A drone's battery slides lengthwise into a bay that is slightly too tall for it. This piece fills the gap, so that the battery can't rattle in flight.

It is stuck into a seat in the lid's underside, our datum. The seat is 36.6 mm long in the sliding direction, 10.6 mm wide and 1.75 mm deep, and opens downward. The top of the battery passes 2.9 mm below the datum with the usual pack, and 0.9 mm below with the tallest.

The pack has a soft pouch, so press on it with only a few newtons. It must slide in and out by hand without catching or peeling the piece off. The bay is dry but outdoors in summer. We build 20 drones a year, with one piece in each.

Soft open-cell polyurethane foam suits a gap that varies by 2 mm. The pad is 6.5 mm thick. From the seat's floor the usual pack leaves 4.65 mm, which squeezes the foam by 28%. The tallest leaves 2.65 mm, or 59%.

The flat that touches the pack is 18 x 10 mm. Foam of 10 kPa at 40% squeeze presses with about 1.8 N on this flat, light enough for a pouch; the tallest pack meets somewhat more.

Both ends are ramps 9 mm long, because the pack rubs one way going in and the other coming out. Their toes are 1.5 mm thick, so they lie 0.25 mm inside the seat, where the pack's edge can't lift them.

The side outline is laser cut from foam 10 mm thick, which is the pad's width. One cut makes both ramps and needs no tool.

CAD program (FreeCAD, mm):

```python
"""Battery pad. Soft open-cell polyurethane, 10 kPa at 40%.

Drawn on its side: x runs the way the battery slides, y up and z across. y = 0 is the seat's floor, 1.75 above the datum.
"""

import FreeCAD as App
import Part
from FreeCAD import Vector

PAD_L, PAD_W, PAD_T, PAD_RAMP, PAD_TOE = 36, 10, 6.5, 9, 1.5  # the pack squeezes it by 28%


def pad_outline():
    """From the side: both ends are ramps, whose toes lie sunk in the lid's seat."""
    end, flat = PAD_L / 2, PAD_L / 2 - PAD_RAMP
    return [(-end, 0), (-end, -PAD_TOE), (-flat, -PAD_T), (flat, -PAD_T), (end, -PAD_TOE), (end, 0)]


points = [Vector(x, y, 0) for x, y in pad_outline()]
pad = Part.Face(Part.makePolygon(points + points[:1])).extrude(Vector(0, 0, PAD_W))

result = pad
Part.show(result)
```
